This is the bottom plate of a small indoor robot on four omni wheels. Datum: its centre, X along one axle. Drive items repeat every 90 degrees.
- Gearmotor: lies on top, X 76.7 to 95.5.
- At Y 20.5, two upright plates, 13 wide and 3 to 3.7 thick, pass through against the gearmotor's inner and outer sides. Their heads, 19 wide, lie under the deck and lift it with up to 15 N; the plates must hold the axle within about half a degree. A 3 mm steel plate, 13 wide, stands behind the inner one.
- Wheel: 60 across, X 110 to 137.5, axle 11.25 above the deck.
- M3 posts: (92, -34.5), also every 90 degrees.

On axes U, V, turned -45 degrees:
- Battery: 70 x 37.5, centred at U -34.9, long side along V, strapped down.
- Control board: M3 at U -5.8 and 45.2, V ±35.
- Charging board: M3 at U ±11.5, V 107.
- Leads need tying points.
- 1,000 a year.

The deck is a flat plate with many openings, so I laser-cut it from 3 mm black acrylic, with no tool to pay for. Four cut-outs 85 mm wide, with their floors 98.5 mm from the centre, clear the wheels by 11.5 mm behind.

The inner slot is 7.1 mm wide, for an upright plate of up to 3.7 mm, the 3 mm steel plate and 0.4 mm of play. The outer plate gets a notch open to the cut-out. Both are 13.2 mm long: only 0.2 mm of play, because this length sets the axle's direction. Their corners end in 1.2 mm round reliefs, since acrylic cracks from sharp ones.

Rows of 3.4 mm slots take straps and M3 screws. I leave three cross slots out of each bank, and the two inner long slots out of each group, so that battery and board lie over mostly solid sheet. Four pairs of short slots tie the motor leads, and the long slots serve the charging lead.

The part in FreeCAD (millimetres):

```python
"""Lower deck."""

import math
import FreeCAD as App
import Part
from FreeCAD import Vector

BOX_T = 18.8
FIX_X = -20.5
DECK_D = 245
DECK_T = 3
SHEET_OVER = 0.7  # cast acrylic may be so much thicker, ISO 7823-1
CUTOUT_X, CUTOUT_W, CUTOUT_CORNER, HORN = 98.5, 85, 5, 4
STANDOFF_X = 92
STANDOFF_Y = 34.5
SCREW_HOLE = 3.4
DECK_CENTRE_HOLE = 10
LOBE_R, LOBE_HOLE = 107, 6.5
LOBE_SLOT_R, LOBE_SLOT_SIDE, LOBE_SLOT_L, LOBE_SLOT_W = 109.5, 25, 7, 4
GRID_TURN = -45  # the slots, the battery and the board lie on the diagonal
SLOT_W, SLOT_PITCH, SLOT_CORNER = 3.4, 10.3, 0.5
CROSS_SLOTS, CROSS_FIRST, CROSS_L, CROSS_CUT = 9, 14.3, 65, 5.5
CROSS_AT = [CROSS_FIRST + k * SLOT_PITCH for k in range(CROSS_SLOTS)]
LONG_AT = [k * SLOT_PITCH for k in range(4, 9)]
LONG_LIMIT, LONG_LIMIT_AT_MOTOR = 83.5, 69  # the long slots end parallel to the cut-outs
PLATE_W = 13
PLATE_RELIEF = 1.2
PLATE_PLAY, PLATE_FIT = 0.4, 0.2  # the closer play, along the lower deck's slots, holds each axle within half a degree
MOTOR_X = CUTOUT_X - DECK_T - BOX_T  # the gearbox's inner side
NUT_PLATE_T = 3
BOARD_HOLES_X = 51
BOARD_HOLES_Y = 70
BOARD_U = CROSS_AT[3] - BOARD_HOLES_X / 2
MOTOR_SOCKETS = ((-5.5, 35, 0), (-15.5, 35, 0), (-15.5, -35, 180), (-5.5, -35, 180))  # x, y and turn
CHARGE_HOLES = 23
TIE_SLOT_L = 6
TIE_INNER = LONG_AT[0] + SLOT_PITCH / 2
TIE_AHEAD = 53
MOTOR_TIES = ((BOARD_U + MOTOR_SOCKETS[0][0], TIE_AHEAD, 90), (-32, TIE_INNER, 0), (BOARD_U + MOTOR_SOCKETS[2][0], -TIE_AHEAD, 90), (32, -TIE_INNER, 180))  # u, v and turn


def at(x, y, turn=0):
    return App.Placement(Vector(x, y, 0), App.Rotation(Vector(0, 0, 1), turn))


def polar(radius, count, start=0):
    return [at(0, 0, start + k * 360 / count) * at(radius, 0) for k in range(count)]


def put(shape, place):
    return shape.transformed(place.toMatrix())


def upright_edges(shape):
    return [e for e in shape.Edges if abs(e.CenterOfMass.z - DECK_T / 2) < 0.01]


def hole(diameter):
    return Part.makeCylinder(diameter / 2, DECK_T)


def slot(length, width):
    """Round-ended, along x, centred on the origin."""
    r = width / 2
    x = length / 2 - r
    wire = Part.Wire([
        Part.LineSegment(Vector(-x, -r, 0), Vector(x, -r, 0)).toShape(),
        Part.Arc(Vector(x, -r, 0), Vector(x + r, 0, 0), Vector(x, r, 0)).toShape(),
        Part.LineSegment(Vector(x, r, 0), Vector(-x, r, 0)).toShape(),
        Part.Arc(Vector(-x, r, 0), Vector(-x - r, 0, 0), Vector(-x, -r, 0)).toShape(),
    ])
    return Part.Face(wire).extrude(Vector(0, 0, DECK_T))


def deck_sheet(short_slots, left_out=(), first_long=0, room=0):
    """Outline, rows of slots, post holes, and the holes at the centre and in the lobes. short_slots: by how much cross slots are cut short beside a motor plate. room: left free behind the inner plates."""
    cutout = Part.makeBox(DECK_D / 4, CUTOUT_W, DECK_T, Vector(CUTOUT_X, -CUTOUT_W / 2, 0))
    sheet = hole(DECK_D).cut([put(cutout, place) for place in polar(0, 4)])
    sheet = sheet.makeFillet(CUTOUT_CORNER, [e for e in upright_edges(sheet) if math.hypot(e.CenterOfMass.x, e.CenterOfMass.y) < DECK_D / 2 - 1])
    sheet = sheet.makeFillet(HORN, [e for e in upright_edges(sheet) if math.hypot(e.CenterOfMass.x, e.CenterOfMass.y) > DECK_D / 2 - 1])

    holes = [hole(DECK_CENTRE_HOLE)]
    for place in polar(0, 4):
        for y in (STANDOFF_Y, -STANDOFF_Y):
            holes.append(put(hole(SCREW_HOLE), place * at(STANDOFF_X, y)))
    for place in polar(LOBE_R, 4, GRID_TURN):
        holes.append(put(hole(LOBE_HOLE), place))
    for place in polar(0, 2, GRID_TURN):
        for k, u in enumerate(CROSS_AT):
            cut = short_slots.get(k, 0)
            if k not in left_out:
                holes.append(put(slot(CROSS_L - cut, SLOT_W), place * at(u, cut / 2, 90)))
        for long_slot in long_slots(first_long, room):
            holes.append(put(long_slot, place))
    return sheet.cut(holes)


def long_slots(first, room):
    """One group of five, from the given one on, with slanted ends; three of them stop short of a motor plate."""
    full, short = LONG_LIMIT * math.sqrt(2), (LONG_LIMIT_AT_MOTOR - room) * math.sqrt(2)
    ends = ((short, full), (full, full), (full, short), (full, short), (full, full))
    slots = []
    for v, (left, right) in zip(LONG_AT[first:], ends[first:]):
        low, high = v - SLOT_W / 2, v + SLOT_W / 2
        points = [Vector(low - left, low, 0), Vector(right - low, low, 0), Vector(right - high, high, 0), Vector(high - left, high, 0)]
        bar = Part.Face(Part.makePolygon(points + points[:1])).extrude(Vector(0, 0, DECK_T))
        slots.append(bar.makeFillet(SLOT_CORNER, upright_edges(bar)))
    return slots


def plate_slots(room):
    """Middle and width of the slot for an inner motor plate and of the notch for an outer one. Plates of any stock thickness grow away from the gearbox."""
    inner = DECK_T + SHEET_OVER + room
    return ((MOTOR_X - inner / 2, -FIX_X), inner + PLATE_PLAY), ((CUTOUT_X, -FIX_X), 2 * DECK_T + PLATE_PLAY)


GRID = at(0, 0, GRID_TURN)
BOARD = GRID * at(BOARD_U, 0)
CHARGING = GRID * at(0, LOBE_R, 180)
BOARD_FIXINGS = [*[BOARD * at(i * BOARD_HOLES_X / 2, j * BOARD_HOLES_Y / 2) for i in (-1, 1) for j in (-1, 1)], *[CHARGING * at(i * CHARGE_HOLES / 2, 0) for i in (-1, 1)]]

shared = deck_sheet(dict.fromkeys((5, 6), CROSS_CUT + NUT_PLATE_T), left_out=(1, 2, 3), first_long=2, room=NUT_PLATE_T)  # mostly solid sheet under and beside the battery and the board

holes = []
for middle, wide in plate_slots(NUT_PLATE_T):
    long = PLATE_W + PLATE_FIT
    opening = Part.makeBox(wide, long, DECK_T, Vector(-wide / 2, -long / 2, 0))
    for place in polar(0, 4):
        centre = place * at(*middle)
        holes.append(put(opening, centre))
        for i in (-1, 1):
            for j in (-1, 1):
                # the cylinder's seam points into the opening
                inward = math.degrees(math.atan2(-j, -i))
                holes.append(put(hole(PLATE_RELIEF), centre * at(i * wide / 2, j * long / 2, inward)))
for place in polar(LOBE_SLOT_R, 4, GRID_TURN):
    for side in (-LOBE_SLOT_SIDE, LOBE_SLOT_SIDE):
        holes.append(put(slot(LOBE_SLOT_L, LOBE_SLOT_W), place * at(0, side)))
for place in BOARD_FIXINGS:
    holes.append(put(hole(SCREW_HOLE), place))
for tie in MOTOR_TIES:
    for side in (-SLOT_PITCH / 2, SLOT_PITCH / 2):
        holes.append(put(slot(TIE_SLOT_L, SLOT_W), GRID * at(*tie) * at(0, side)))
deck = shared.cut(holes).removeSplitter()

result = deck
Part.show(result)
```
